The robot arm of a training cell stands on a short column between a steel floor plate and a steel top plate. Datum: the column's axis, x forward, and the floor plate's upper face, z = 0.

- The top plate's underside lies at z = 300 mm.
- The arm's cables hang inside in a loop. It reaches 112 mm behind the axis, and 20 mm ahead and to each side.
- Worst load at the top, when the arm's three main drives peak together: 2.4 kN m tilting, 1.2 kN m twisting, 2.3 kN down.
- A 240 g air filter regulator with a flat back hangs on the rear. Its two M5 screws sit at y = ±28, z = 198 and reach 7 mm into the column.
- Dry workshop, 50 a year.

The cable loop sets the size, not the load. A 250 mm square tube with an 8 mm wall has its inner face 117 mm from the axis, 5 mm beyond the loop. A 200 mm tube of the same wall would leave 92 mm, and the cables wouldn't fit.

The load is then easy. With a section modulus of about 580 cm³, 2.4 kN m gives 4 MPa, and a closed section is also right for the twist.

I take mild steel S235 because it welds to both plates. A square tube gives the regulator a flat seat, which a round one would need a pad for. The 8 mm wall holds the full 7 mm of screw, so the two M5 holes are tapped straight through it and no nuts are needed inside. The piece is sawn to 300 mm, tapped, and coated together with the plates after welding.

The part in build123d (millimetres):

```python
"""Pedestal tube."""

import math
from build123d import *

ARM_AT = (650, 1630, 335)
REGULATOR_LEVEL = 170
REGULATOR_BOLTS = [(-28, 28), (28, 28)]
FLOOR_PLATE, PEDESTAL_TUBE, PEDESTAL_TOP = (300, 1350, 1190, 2690, 15), 250, 20
X = Vector(1, 0, 0)
PITCH = {3: 0.5, 4: 0.7, 5: 0.8, 6: 1, 8: 1.25, 10: 1.5, 12: 1.75, 16: 2, 20: 2.5, 22: 1.5, 13.16: 1.337}  # 13.16 is G1/4
FEATURES = []  # the machined features of the pieces built so far, in their order


def note(kind, **sizes):
    FEATURES.append(dict(kind=kind, **sizes))


def polar(radius, angle):
    return radius * math.cos(math.radians(angle)), radius * math.sin(math.radians(angle))


def grid(xs, ys):
    return [(x, y) for x in xs for y in ys]


def bearing_of(a, b):
    return math.degrees(math.atan2(b[1] - a[1], b[0] - a[0]))


def hull(circles, grow=0):
    """The face that a band drawn round the circles (x, y, r) encloses."""
    circles = [(x, y, r + grow) for x, y, r in circles]
    if len(circles) == 1:
        return Face(Wire.make_circle(circles[0][2], Plane((*circles[0][:2], 0))))
    runs = []
    for a in circles:
        for b in circles:
            if math.dist(a[:2], b[:2]) > abs(a[2] - b[2]) + 1e-6:
                way = bearing_of(a, b) - math.degrees(math.acos((a[2] - b[2]) / math.dist(a[:2], b[:2])))
                u, v = polar(1, way)
                if all(c[0] * u + c[1] * v + c[2] <= a[0] * u + a[1] * v + a[2] + 1e-6 for c in circles):
                    runs.append((way % 360, a, b))
    runs.sort()
    rim = lambda c, way: Vector(*c[:2]) + Vector(*polar(c[2], way))
    edges = []
    for (way, a, b), (then, _, _) in zip(runs, runs[1:] + runs[:1]):
        edges += [Edge.make_line(rim(a, way), rim(b, way)), Edge.make_three_point_arc(rim(b, way), rim(b, way + (then - way) % 360 / 2), rim(b, then))]
    return Face(Wire(edges))


def disc(d, at=(0, 0)):
    return hull([(*at, d / 2)])


def corners(x0, y0, x1, y1, r):
    return [(x, y, r) for x, y in grid(sorted({x0 + r, x1 - r}), sorted({y0 + r, y1 - r}))]


def oblong(x0, y0, x1, y1, r=0):
    return hull(corners(x0, y0, x1, y1, r)) if r else outline([(x0, y0), (x1, y0), (x1, y1), (x0, y1)])


def outline(points):
    """A face through the points (x, y), or (x, y, r) where the corner is rounded."""
    face = Face(Wire.make_polygon([p[:2] for p in points]))
    for p in points:
        if len(p) > 2:
            face = face.fillet_2d(p[2], [face.vertices().sort_by_distance((*p[:2], 0))[0]])
    return face


def prism(face, z0, z1, plane=Plane.XY):
    return Solid.extrude(plane.offset(z0) * face, plane.z_dir * (z1 - z0))


def spun(points, axis=Plane.XY):
    """The solid that the section (r, z) sweeps round the plane's z axis."""
    return axis * Solid.revolve(Plane.XZ * outline(points), 360, Axis.Z)


def sink(section, at, way):
    add([spun(section, Plane(p, z_dir=way)) for p in at], mode=Mode.SUBTRACT)


def tip(d, point=140):
    return d / 2 / math.tan(math.radians(point / 2))


def tap(at, way, m, depth, through=False):
    """Tapped holes; a blind one is drilled three pitches deeper than its thread."""
    core = round(round((m - PITCH[m]) * 20 + 0.01) / 20, 2)
    end = depth + 3 * PITCH[m]
    note("tap", at=at, way=way, m=m, pitch=PITCH[m], d=core, depth=depth, drilled=end, through=through)
    sink([(0, 0), (m / 2, 0), (m / 2, -depth), *([(0, -depth)] if through else [(core / 2, -depth), (core / 2, -end), (0, -end - tip(core))])], at, way)


def sawn(length, **section):
    """A length of stock along z. The section is a round, tube, rect, box, or the face of an extrusion (polygon)."""
    note("saw", length=length, section=section)
    s = section
    if s["type"] == "polygon":
        face = s["face"]
    elif s["type"] in ("round", "tube"):
        face = Face(disc(s["d"]).outer_wire(), [disc(s["d"] - 2 * s["wall"]).outer_wire()] if "wall" in s else [])
    else:
        side = lambda less: oblong(less - s["w"] / 2, less - s["h"] / 2, s["w"] / 2 - less, s["h"] / 2 - less, max(s.get("r", 0) - less, 0)).outer_wire()
        face = Face(side(0), [side(s["wall"])] if "wall" in s else [])
    add(prism(face, 0, length))


with BuildPart() as tube:
    sawn(ARM_AT[2] - FLOOR_PLATE[4] - PEDESTAL_TOP, type="box", w=PEDESTAL_TUBE, h=PEDESTAL_TUBE, wall=8, r=16)
    tap([(-PEDESTAL_TUBE / 2, y, REGULATOR_LEVEL + z) for y, z in REGULATOR_BOLTS], -X, 5, 8, through=True)

result = tube.part
```
